On two axes of a small robot, a grooved clamp hangs under the carriage and takes the teeth of a 15 mm wide belt. This part presses the belt's back so the teeth stay seated without play while the belt pulls up to 130 N either way. The clamp is 16 mm long and reaches 23 mm below the carriage's face. The belt lies 6.7 to 21.7 mm below that face and stands 0.2 mm proud of the clamp. M3 threads sit 3.3 mm below the face, 4.5 mm each side of the clamp's middle. On one axis a guide block stands 4.3 mm from the clamp's face, which is all the room for part and screw heads. Quantity: 600 a year.

The grooves carry the pull; this piece only keeps the belt from climbing out of them. A flat plate of the clamp's own outline, 16 x 23 mm, covers the belt's whole width.

Thickness is set by the guide block. A 1.5 mm plate with button heads 1.65 mm high takes 3.15 of the 4.3 mm, leaving about 1.2 mm clear. The screws can only sit on one side of the belt, so the plate works as a short cantilever. Stainless 304 is stiff at that thickness, nearly three times as stiff as aluminium, and doesn't rust where the coating would rub off.

The belt stands 0.2 mm proud, so tightening the screws squeezes it without any step in the plate. That leaves a plain laser-cut blank with two 3.4 mm holes and 1 mm corner radii.

The part in FreeCAD (millimetres):

```python
"""Belt jaw, drawn lying flat: y = 0 is level with the carriage's face, and -y points down from it."""

import FreeCAD as App
import Part
from FreeCAD import Vector

CLAMP_L = 16
CLAMP_H = 23
CLAMP_PITCH = 9
JAW_T = 1.5
JAW_ROW = -3.3
CLEAR = {3: 3.4, 4: 4.5, 5: 5.5, 6: 6.6, 8: 9}


def flat_piece(blank, t, *holes):
    """A laser-cut blank on z = 0; holes: (diameter, spots)."""
    for d, spots in holes:
        for x, y in spots:
            blank = blank.cut(Part.makeCylinder(d / 2, t, Vector(x, y, 0)))
    return blank


JAW_SCREWS = [(s * CLAMP_PITCH / 2, JAW_ROW) for s in (-1, 1)]

blank = Part.makeBox(CLAMP_L, CLAMP_H, JAW_T, Vector(-CLAMP_L / 2, -CLAMP_H, 0))
corners = [e for e in blank.Edges if e.BoundBox.ZLength > JAW_T / 2]
blank = blank.makeFillet(1, corners)

result = flat_piece(blank, JAW_T, (CLEAR[3], JAW_SCREWS))
Part.show(result)
```
